- Hub of a sprung brake arm, swinging on a fixed horizontal pin.
- Datum: centreline of the vertical tube that holds the pin; forward is positive.
- Pin: 9.5 mm in diameter. The boss has the space from the tube's face at 11.9 mm to a retaining ring at 79.5 mm, and needs about 1 mm of play.
- A stop pin, 3 mm in diameter and 16 mm long, crosses the pivot horizontally at 15.5 mm. It must stop the arm 20 degrees above and 25 degrees below its full-coil position, where the arm points 42 degrees below horizontal.
- A torsion spring, 18.4 mm inside when fitted, lies round the boss from 12 to 49 mm.
- The arm, a 6.35 mm rod, joins radially at 62 mm.
- Steady torque at the stops: up to 6 N·m.
- The boss is painted; 3,000 a year.

Turned, drilled and parted off from 15.9 mm S235 bar, this is one short lathe job plus a milling cut. The outside leaves the spring 2.5 mm of room, so it does not bind as it winds tighter. At 38 mm from its rear end the boss steps down to a 13.5 mm nose, to which the arm is welded, clear of the spring.

The bore is 10 mm, nearly 0.5 mm over the pin, because paint gets in. A length of 66.5 mm leaves 1.1 mm of end play.

The stops cost no extra piece. Two opposite notches, 5.5 mm deep, are milled in the rear end, as wide as the stop pin sweeps over 45 degrees. The pin bears on both at once, so 6 N·m becomes a pure couple of about 470 N on each side. The notch floor stays clear of the pin, so end thrust goes to the tube.

CAD program (CadQuery, mm):

```python
"""Brake boss.

Z = 0 is its rear end, 12.5 mm in front of the tube's centreline when the end play is shared equally.
Z points forward and X along the arm, which points to the right as seen from the front.
"""

from math import acos, cos, degrees, radians, sin
import cadquery as cq

TUBE_X = 161
REEL_Z = 362
COIL_D = 580
PIVOT_Z = 683
ARBOR_D, ARBOR_LENGTH, NOSE_D, BRAKE_BOSS_LENGTH = 15.875, 38, 13.5, 66.5
BRAKE_BORE = 10
PIN_D = 3
NOTCH_DEPTH = 5.5
ARM_LIFT, ARM_DROP = 20, 25  # the notches let the arm rise and fall so far from a full coil
ARM_UPPER = 105
ARM_LOWER = 107
ARM_CRANK = 34
ROLLER_D = 23
ARM_END = cq.Vector(
    ARM_UPPER + ARM_LOWER * cos(radians(ARM_CRANK)),
    -ARM_LOWER * sin(radians(ARM_CRANK)),
)
TO_REEL = cq.Vector(-TUBE_X, REEL_Z - PIVOT_Z)
ARM_SWING = degrees(acos((TO_REEL.Length ** 2 + ARM_END.Length ** 2 - (COIL_D + ROLLER_D) ** 2 / 4) / (2 * TO_REEL.Length * ARM_END.Length)))
ARM_ANGLE = ARM_SWING - degrees(ARM_END.getAngle(TO_REEL))

boss = (
    cq.Workplane("XY")
    .circle(ARBOR_D / 2)
    .extrude(ARBOR_LENGTH)
    .faces(">Z")
    .workplane()
    .circle(NOSE_D / 2)
    .extrude(BRAKE_BOSS_LENGTH - ARBOR_LENGTH)
    .faces(">Z")
    .workplane()
    .hole(BRAKE_BORE)
)

# the notches: all that the stop pin sweeps
notch = cq.Workplane("XY").rect(2 * ARBOR_D, PIN_D).extrude(NOTCH_DEPTH)
for lift in (ARM_LIFT, ARM_LIFT / 2, 0, -ARM_DROP / 2, -ARM_DROP):
    boss = boss.cut(notch.rotate((0, 0, 0), (0, 0, 1), -ARM_ANGLE - lift))

result = boss
```
